This plate closes each end of a lifting carriage and carries the rollers that run on a vertical guide tube.

Datum: the carriage rails' inboard face, and the lower rail's underside. The rails are 40 mm deep and 50 high, at heights 0 to 50 and 190 to 240. Four 40 mm rollers on M12 studs grip the guide: two 90 mm out and two 190 mm out, at heights 22 and 207. The load leans on the lower inboard and the upper outboard roller, with 820 N each. The other two must close up on a guide whose width varies by a millimetre or so. Each roller's middle is 17.5 mm off the plate's face.

An M12 tie rod, 198 mm out and 117 up, is fitted last, from outside. 480 a year.

The loaded rollers fix the carriage's position, so their studs sit in plain 12.5 mm holes. The other two get slots with 3 mm of adjustment: the fitter pushes each roller against the guide and tightens its nut. The tie rod goes in last, so its slot is open at the outer edge and the rod drops in sideways with its inner nuts already on.

The plate is 218 wide and 245 high. It overlaps both rails for welding and leaves 28 mm outside the outer studs. The two outer corners have a 20 mm radius, so they don't catch on people or cables.

An overhung roller bends the plate: 820 N x 21.5 mm = 17.6 N m. On a strip 60 mm wide, less the 12.5 mm hole, and 7.94 thick that is 35 MPa in S235. One laser cut makes the outline, holes and slots, so the roller spacing needs no marking out.

CAD program (CadQuery, mm):

```python
"""End plate. About its lower inner corner, 5 mm below the lower rail's underside. The load bears on the two rollers in round holes; the tie rod drops into the open slot."""

import cadquery as cq

ENDS = (-1, 1)  # inboard, outboard of the guide
GUIDE_TUBE_W = 60
END_PLATE_T = 7.94
WIDTH = 1440
OUT_X = WIDTH / 2
GUIDE_X = OUT_X - GUIDE_TUBE_W / 2
FACE_X = 550
CARRIAGE_TOP = 500
END_PLATE_W, END_PLATE_FOOT, END_PLATE_R = 218, 255, 20
ROLLER_D = 40
ROLLER_PLAY = 0.05
ROLLER_HOLE = 12.5
ROLLER_SET = 3
ROLLER_Z = (282, 467)
ROLLER_X = [GUIDE_X + s * (GUIDE_TUBE_W / 2 + ROLLER_D / 2 + ROLLER_PLAY) for s in ENDS]
TIE_X = 748
TIE_Z = 377

result = (
    cq.Workplane("XY")
    .box(END_PLATE_W, CARRIAGE_TOP - END_PLATE_FOOT, END_PLATE_T, centered=False)
    .edges("|Z and >X")
    .fillet(END_PLATE_R)
    .faces(">Z")
    .workplane(origin=(0, 0, 0))
    .pushPoints([(x - FACE_X, z - END_PLATE_FOOT) for x, z in zip(ROLLER_X, ROLLER_Z)])
    .hole(ROLLER_HOLE)
    .pushPoints([(x - FACE_X, z - END_PLATE_FOOT) for x, z in zip(ROLLER_X, reversed(ROLLER_Z))])
    .slot2D(ROLLER_SET + ROLLER_HOLE, ROLLER_HOLE)
    .cutThruAll()
    .pushPoints([(END_PLATE_W, TIE_Z - END_PLATE_FOOT)])
    .slot2D(2 * (FACE_X + END_PLATE_W - TIE_X) + ROLLER_HOLE, ROLLER_HOLE)
    .cutThruAll()
)
```
